The rail is the backbone of the right-hand track on a stair-climbing truck. From the 12 mm drive shaft as datum, the idler's axle sits 668 mm up and must adjust from 10 mm below to 4 mm above that. It passes the walls in 14.5 mm spacers. The caps over its ends are screwed to a 12 mm spacer, which passes both walls at 623 mm. The shaft's 28 mm bearings stand against both walls from outside. Pulleys are up to 34 mm wide and 52 across. The belt is 32 mm wide; its tooth tips run 23 mm from the centreline and its body 26 mm. On the loaded rear run the teeth slide on a plastic strip, 43 × 4 mm, held by two 4 mm pins through both webs at 41 and 71 mm. The endless belt goes on with the loose idler lowered about 36 mm and moved toward the front. Two 22 mm cross tubes enter the inner side at 115 and 464 mm, and weld bosses with 12 mm pilots at 301 and 418 mm, 8 and 6 mm in front of the centreline. A step edge can press with 390 N midway along a 440 mm span. 1,000 a year.

The belt needs the same guide along its whole length, so the rail is a hollow 6061-T6 extrusion, 48 × 50 mm, milled afterwards. Bending is 390 × 0.44 / 4 = 43 N m, only about 11 MPa, so sides of 1.8 mm and webs of 1.5 mm are enough.

Lips 34 mm apart guide the belt's teeth with 1 mm a side. Behind them a groove holds the strip with 0.5 mm of play, its face 23 mm from the centreline. The lips end at 25 mm, so the belt's body clears them by 1.

Windows 36 mm wide at both ends let the pulleys through. At the top, the front one runs 30 mm further down than the rear one to take the sunken idler. The side walls get a slot 14.7 mm wide for the axle's travel. Tube and boss seats pierce only the inner wall, which leaves the outer one whole there. The ends are rounded to 25 mm radius, inside the belt's path.

CAD program (FreeCAD, mm):

```python
"""Right rail."""

import math

import FreeCAD as App
import Part
from FreeCAD import Vector

PILOT = 12
RAIL_W = 48
RAIL_D = 50
RAIL_SIDE = 1.8
RAIL_WEB = 1.5
RAIL_GAP = RAIL_W - 2 * RAIL_SIDE
CHANNEL_W, CHANNEL_V, WEB_FROM, WEB_SHORT, FRONT_WEB_SHORT, WINDOW_W, WINDOW_R = 34, 19, 24, 34, 64, 36, 6.5
BELT_PITCH = 8
PULLEY_TEETH = 21
BELT_TEETH = 188
CENTRES = (BELT_TEETH - PULLEY_TEETH) * BELT_PITCH / 2
STRIP_T = 4
STRIP_PLAY = 0.5
STRIP_FROM = 20
STRIP_HOLES = (21, 51)
STRIP_PIN = 4
CROSS_D = 22
CROSS_W = (115, 464)
WALL_HOLE = 24
TAKE_UP = 10
SLOT_TOP = 4
IDLER_SPACER_D = 14.5
CAP_SPACER_D = 12
WALL_SLOT, CAP_SPACER_HOLE = IDLER_SPACER_D + 0.2, CAP_SPACER_D + 0.2  # the spacers go in from outside, and the caps keep them
CAP_SCREW = -45
KNEE_BOSS, SPRING_BOSS = (-6, 418), (-8, 301)  # on the rail


def rounded(points):
    """A polygon, counterclockwise; the third number rounds that corner."""
    corners = []
    for i, (x, y, r) in enumerate(points):
        p = Vector(x, y, 0)
        before = (Vector(*points[i - 1][:2], 0) - p).normalize()
        after = (Vector(*points[(i + 1) % len(points)][:2], 0) - p).normalize()
        half_angle = before.getAngle(after) / 2
        reach = r / math.tan(half_angle)
        middle = p + (before + after).normalize() * (r / math.sin(half_angle) - r)
        corners.append((p + before * reach, middle, p + after * reach))
    edges = []
    for i, (start, middle, end) in enumerate(corners):
        edges.append(Part.LineSegment(corners[i - 1][2], start).toShape())
        edges.append(Part.Arc(start, middle, end).toShape())
    return Part.Face(Part.Wire(edges))


def rounded_rectangle(w, h, r, y=0):
    return rounded([(-w / 2, y - h / 2, r), (w / 2, y - h / 2, r), (w / 2, y + h / 2, r), (-w / 2, y + h / 2, r)])


def slot(low, high, d):
    """An upright slot across the whole rail, between two centre heights."""
    x, r = -RAIL_W, d / 2
    a, b = Vector(x, r, low), Vector(x, r, high)
    c, e = Vector(x, -r, high), Vector(x, -r, low)
    wire = Part.Wire([
        Part.LineSegment(a, b).toShape(),
        Part.Arc(b, Vector(x, 0, high + r), c).toShape(),
        Part.LineSegment(c, e).toShape(),
        Part.Arc(e, Vector(x, 0, low - r), a).toShape(),
    ])
    return Part.Face(wire).extrude(Vector(2 * RAIL_W, 0, 0))


def window(z, back):
    """A window 100 high about z, from the front to y = back."""
    face = rounded_rectangle(WINDOW_W, 100, WINDOW_R, z)
    face.rotate(Vector(0, 0, 0), Vector(1, 0, 0), 90)
    face.translate(Vector(0, back, 0))
    return face.extrude(Vector(0, -RAIL_D - back, 0))


def rail_section():
    x, v, lip, groove, roof = RAIL_W / 2, RAIL_D / 2, CHANNEL_W / 2, RAIL_GAP / 2, CHANNEL_V + STRIP_T + STRIP_PLAY
    channel = [(lip, v), (lip, roof), (groove, roof), (groove, CHANNEL_V)]
    half = [(x, -v, 2), (x, v, 2)] + [(a, b, 0.5) for a, b in channel] + [(-a, b, 0.5) for a, b in channel[::-1]]
    # the belt's teeth run between the lips, and the wear strip lies under them
    section = rounded(half + [(-a, -b, r) for a, b, r in half])
    return section.cut(rounded_rectangle(RAIL_GAP, 2 * (CHANNEL_V - RAIL_WEB), 0.5)).Faces[0]


RAIL_SEATS = [((0, w), CROSS_D + 0.2) for w in CROSS_W] + [(KNEE_BOSS, PILOT), (SPRING_BOSS, PILOT)]
side = 1

tube = rail_section().translated(Vector(0, 0, -RAIL_D / 2)).extrude(Vector(0, 0, CENTRES + RAIL_D))
tube = tube.common(slot(0, CENTRES, RAIL_D + 0.02))

across = Vector(1, 0, 0)
tube = tube.cut(Part.makeCylinder(WALL_HOLE / 2, 2 * RAIL_W, Vector(-RAIL_W, 0, 0), across))
tube = tube.cut(slot(CENTRES - TAKE_UP, CENTRES + SLOT_TOP, WALL_SLOT))
tube = tube.cut(Part.makeCylinder(CAP_SPACER_HOLE / 2, 2 * RAIL_W, Vector(-RAIL_W, 0, CENTRES + CAP_SCREW), across))

# room for the pulleys
for z in (WEB_FROM - 50, CENTRES - WEB_SHORT + 50):
    tube = tube.cut(window(z, RAIL_D))
# the loose idler sinks into the longer front window while the belt goes on
tube = tube.cut(window(CENTRES - FRONT_WEB_SHORT + 50, 0))

for (v, w), d in RAIL_SEATS:
    tube = tube.cut(Part.makeCylinder(d / 2, RAIL_SIDE + 1, Vector(-side * RAIL_W / 2, v, w), Vector(side, 0, 0)))
for w in STRIP_HOLES:
    tube = tube.cut(Part.makeCylinder(STRIP_PIN / 2, 2 * RAIL_D, Vector(0, -RAIL_D, STRIP_FROM + w), Vector(0, 1, 0)))

result = tube.removeSplitter()
Part.show(result)
```
